The lower half of a microscope's condenser body stands in a seat ring with a 37 mm bore, whose top face is 3.5 mm below our datum, and a side screw with a 1 mm tip clamps it 7 mm below the datum. The upper half screws in from above with a 44 x 0.5 mm thread from 5.1 to 8.2 mm and stops on a shoulder at 9 mm; inside, a sleeve of 39.8 mm diameter turns from 0.3 mm upward, round a light beam 28 mm wide. Outside, a hand ring with a bore of 50.15 mm turns between -0.5 and 8.8 mm, joined to the sleeve by a 2 mm screw at 3.5 mm that must swing 45 degrees either side of the rear and stop there; 3,000 a year, wiped with ethanol.

Nearly every face is round and shares one axis, so it is turned from 6061 aluminium and black anodised against stray light; one milled slot follows.

A 36.96 mm spigot enters the seat and reaches down to -8 mm, past the clamp screw at -7. A 56 mm flange, 2.9 mm thick, rests on the seat ring. Its top, at -0.6 mm, leaves the hand ring 0.1 mm of air.

The neck is 49.96 mm outside and guides the hand ring. Its 40 mm bore guides the sleeve, and the floor opens to 30 mm for the beam. Above that comes a 44.4 mm relief, so the thread can be cut full length up to the end face at 9 mm, where the upper half stops.

The slot is 2.2 mm high for the 2 mm screw. It is cut straight across, 13.4 mm behind the axis. The screw's flank meets the slot's end at the bore after 45 degrees, so the slot is also the stop.

The model, in FreeCAD:

```python
"""Condenser base."""

from math import asin, cos, radians

import FreeCAD as App
import Part
from FreeCAD import Vector

PLAY = 0.04  # running fits, off the shaft
NECK_D = 50
NECK_H = 9
IRIS_D = 40
IRIS_PIN_Z = 3.5
IRIS_SWING = 45
IRIS_SLOT = 2.2
IRIS_CHORD = IRIS_D / 2 * cos(radians(IRIS_SWING) + asin(2 / IRIS_D))

edge = 0.3  # breaks the square outer corners
foot_r = (37 - PLAY) / 2
flange_r = 56 / 2
neck_r = (NECK_D - PLAY) / 2

# (r, z) corners
outside = [
    (foot_r - edge, -8),
    (foot_r, -8 + edge),
    (foot_r, -3.5),
    (flange_r - edge, -3.5),
    (flange_r, -3.5 + edge),
    (flange_r, -0.6 - edge),
    (flange_r - edge, -0.6),
    (neck_r, -0.6),
    (neck_r, NECK_H - edge),
    (neck_r - edge, NECK_H),
]
bore = [
    (44 / 2 + edge, NECK_H),
    (44 / 2, NECK_H - edge),
    (44 / 2, 5.4),
    (44.4 / 2, 5.4),
    (44.4 / 2, 4.4),
    (IRIS_D / 2, 4.4),
    (IRIS_D / 2, 0),
    (30 / 2, 0),
    (30 / 2, -8 + edge),
    (30 / 2 + edge, -8),
]
corners = [Vector(r, 0, z) for r, z in outside + bore]
profile = Part.Face(Part.makePolygon(corners + corners[:1]))
base = profile.revolve(Vector(0, 0, 0), Vector(0, 0, 1), 360)

iris_slot = Part.makeBox(60, 30 - IRIS_CHORD, IRIS_SLOT, Vector(-30, IRIS_CHORD, IRIS_PIN_Z - IRIS_SLOT / 2))
base = base.cut(iris_slot)

result = base
Part.show(result)
```
